- Closes the underside of a relay socket, supports its conductors and holds it to a rail. 500,000 a year, in a dry cabinet at 240 V; V-0 if plastic.
- Datum: socket centre at the panel; x across the rail, z up.
- Housing: opening 48.3 x 38 mm, only 37 between x ±14.4; plate to lie between z 3.8 and 5.4; 2.2 mm pegs at x ±9, y ±15.5; screw bosses 7.3 wide from y ±11 outwards.
- Eight screw pads, underside z 9.7, at x ±20.1, y ±4.85 and ±14.55. Under each, a nut 5.2 square and 3.5 high that must not turn or drop; screw ends reach z 4.3.
- Eight spring grips, 3.2 wide, on a 17.45 circle (first at 22.5°), underside z 9.7.
- Rail lips: z 2.8 to 3.8, edges at x ±17.5.
- Latch at -x: slides 2 mm along x; slab ±8.6 wide, wings to ±10.4 at z 1.4 to 2.65. Along its middle (y 0), a 3 mm spring lies at z 2.55 and a wedge 2.9 wide rises to z 3.65.
- A screwdriver pushes any screw down with 100 N.

One moulding in glass-filled PBT can do all these jobs if every feature lies along the pull. The plate is 1.6 mm thick. A post rises under each pad, with a 5.5 mm pocket whose crush ribs bite the 5.2 mm nut by 0.1 mm a side; the nut stays put during assembly and cannot turn. Small ribs carry the grips.

At +x, three hooks reach 1.4 mm inwards from the channel's wall, 0.15 mm below the lip. Windows above them let the mould form them without slides. At -x, two guides carry the latch's wings on shelves, with windows again above.

Beside the rail the plate is 1 mm thicker, which closes the screws' wells from below. Walls there go down to the panel and take the screwdriver's push when the socket is screwed on, but not under the two inner screws at -x, where the latch lies. By my estimate the plate yields from about 110 N, a thin margin over 100, so this needs a test.

The part in CadQuery (millimetres):

```python
"""Bottom plate."""

import math

import cadquery as cq

DRAFT = 0.6
PLAY = 0.2  # between pieces that only locate each other
SIDES = (1, -1)
PIN_CIRCLE = 17.45
PINS = {
    n: (
        PIN_CIRCLE / 2 * math.cos(math.radians(45 * n - 22.5)),
        PIN_CIRCLE / 2 * math.sin(math.radians(45 * n - 22.5)),
    )
    for n in range(1, 9)
}
SOCKET_X = 25.5
WALL = 1.4
RAIL_X, RAIL_Z, RAIL_T = 17.7, 3.8, 1  # channel for the top-hat rail 35 x 7.5 (IEC 60715)
BAY_PITCH = 9.7
BAY_W = 7.8
BAYS = [BAY_PITCH * (n - 1.5) for n in range(4)]
PARTITIONS = [BAY_PITCH * n for n in (-1, 0, 1)]
MOUNT_D = 4.5
INNER_X, INNER_Y = SOCKET_X - WALL, BAYS[-1] + BAY_W / 2
SCREW_X = 20.1
SCREW_D = 3.5
TERMINALS = [(s * SCREW_X, y) for s in SIDES for y in BAYS]
NUT_W, NUT_H, NUT_BITE = 5.2, 3.5, 0.1  # pressed between crush ribs; fully engaged with a 2.5 mm2 wire under the washer
PAD_Z, PAD_W, PAD_ROOT, STRIP_T, STRIP_R = 9.7, 8.6, 14.5, 0.6, 1.2  # a pad is wider than its bay, whose walls hold it down
GRIP_W = 3.2
GRIP_FLOOR = 2
GRIP_Y = GRIP_FLOOR / 2 + STRIP_R + STRIP_T
PLATE_Z = 5.4
TRAY_Z = RAIL_Z - RAIL_T
PEG_D = 2.2
PEGS = [(x * 9, y * 15.5) for x in SIDES for y in SIDES]
HOOK_X, LIP_W, LIP_Z = 16.3, 1.8, TRAY_Z - 0.15  # hooks and latch reach under the rail's lips
WING_Z = 1.4
GUIDE_X = (-INNER_X + 0.1, -RAIL_X)
LATCH_SPRING = {"wire": 0.4, "outer": 3, "active_coils": 5, "free_length": 7.1, "fitted_length": 5.7, "ends": "closed"}
LATCH_SPRING_Z = 2.55
GROOVE_Y = LATCH_SPRING["outer"] / 2 + 0.15


def block(*sizes):
    """A block between limits in x, y and z; a single number stands for the same size to both sides."""
    spans = [s if isinstance(s, tuple) else (-s, s) for s in sizes]
    middle = tuple((a + b) / 2 for a, b in spans)
    return cq.Workplane("XY").box(*(abs(b - a) for a, b in spans)).translate(middle)


def on(side, *sizes):
    return tuple(side * size for size in sizes)


pocket, tray = NUT_W / 2 + 0.15, (RAIL_X, INNER_X - 0.1)
wide, wing, crest = BAYS[-1] + PAD_W / 2, BAY_PITCH + LIP_W / 2, NUT_W / 2 - NUT_BITE

# the plate widens round the outer pads
plate = block(tray[1], wide, (RAIL_Z, PLATE_Z))
for s in SIDES:
    plate = (
        plate.cut(block(PAD_ROOT + 0.1, on(s, INNER_Y - 0.1, 25), (RAIL_Z, PLATE_Z)))
        .union(block(on(s, *tray), wide, (RAIL_Z, TRAY_Z)))  # thicker beside the rail, to close the screws' wells
        .cut(block(MOUNT_D / 2 + WALL + PLAY, on(s, PINS[2][1] + GRIP_Y, 25), (RAIL_Z, PLATE_Z)))
    )

# ribs carry the grips
grip_ribs = (
    cq.Workplane("XY", origin=(0, 0, PLATE_Z))
    .pushPoints(list(PINS.values()))
    .rect(GRIP_W, 1.1)
    .extrude(PAD_Z - PLATE_Z, taper=DRAFT)
)
plate = plate.union(grip_ribs)

# a post with a nut's pocket and a screw's well under each pad
post = (
    cq.Workplane("XY", origin=(0, 0, PLATE_Z))
    .placeSketch(cq.Sketch().rect(BAY_W - 0.2, BAY_W).vertices().fillet(0.4))
    .extrude(PAD_Z - PLATE_Z, taper=DRAFT)
)
post = post.cut(
    cq.Workplane("XY", origin=(0, 0, PAD_Z))
    .rect(2 * pocket, 2 * pocket)
    .extrude(-NUT_H, taper=DRAFT)
)
crush_rib = (
    cq.Workplane("XZ")
    .polyline([
        (crest, PAD_Z - NUT_H),
        (pocket + 0.1, PAD_Z - NUT_H),
        (pocket + 0.1, PAD_Z - 0.1),
        (crest, PAD_Z - 1),
    ])
    .close()
    .extrude(0.3, both=True)
)
for angle in (0, 90, 180, 270):
    post = post.union(crush_rib.rotate((0, 0, 0), (0, 0, 1), angle))
wells = (
    cq.Workplane("XY", origin=(0, 0, RAIL_Z))
    .pushPoints(TERMINALS)
    .circle((SCREW_D + 0.5) / 2)
    .extrude(PAD_Z - RAIL_Z)
    .faces("<Z")
    .edges()
    .chamfer(0.8)
)
for x, y in TERMINALS:
    plate = plate.union(post.translate((x, y, 0)))
plate = plate.cut(wells)

peg_holes = (
    cq.Workplane("XY", origin=(0, 0, RAIL_Z))
    .pushPoints(PEGS)
    .circle((PEG_D + PLAY) / 2)
    .extrude(PLATE_Z - RAIL_Z)
)
plate = plate.cut(peg_holes)

# guides for the latch, a foot and the hooks stand on the panel, and take a screwdriver's push
for s in SIDES:
    plate = (
        plate.union(block(GUIDE_X, on(s, wing, wing + WALL), (TRAY_Z, 0)))
        .union(block(GUIDE_X, on(s, wing - LIP_W, wing), (WING_Z - 0.1, 0)))
        .cut(block((-SOCKET_X, GUIDE_X[1]), on(s, wing - LIP_W, wing), (TRAY_Z, PLATE_Z)))
    )
plate = plate.cut(block((-SOCKET_X, 0), GROOVE_Y, (TRAY_Z, LATCH_SPRING_Z + GROOVE_Y)))
plate = plate.union(block((tray[1] - WALL, tray[1]), wide, (TRAY_Z, 0)))
for y in PARTITIONS:
    hook = (
        cq.Workplane("XZ", origin=(0, y, 0))
        .polyline([
            (HOOK_X, LIP_Z),
            (RAIL_X, LIP_Z),
            (RAIL_X, 0.6),
            (HOOK_X + 0.6, 0.6),
            (HOOK_X, 1.7),
        ])
        .close()
        .extrude(LIP_W / 2, both=True)
    )
    plate = (
        plate.union(block((RAIL_X, RAIL_X + 1.6), (y - 3, y + 3), (TRAY_Z, 0)))
        .union(hook)
        .cut(block((HOOK_X, RAIL_X), (y - LIP_W / 2, y + LIP_W / 2), (RAIL_Z, PLATE_Z)))
    )

result = plate
```
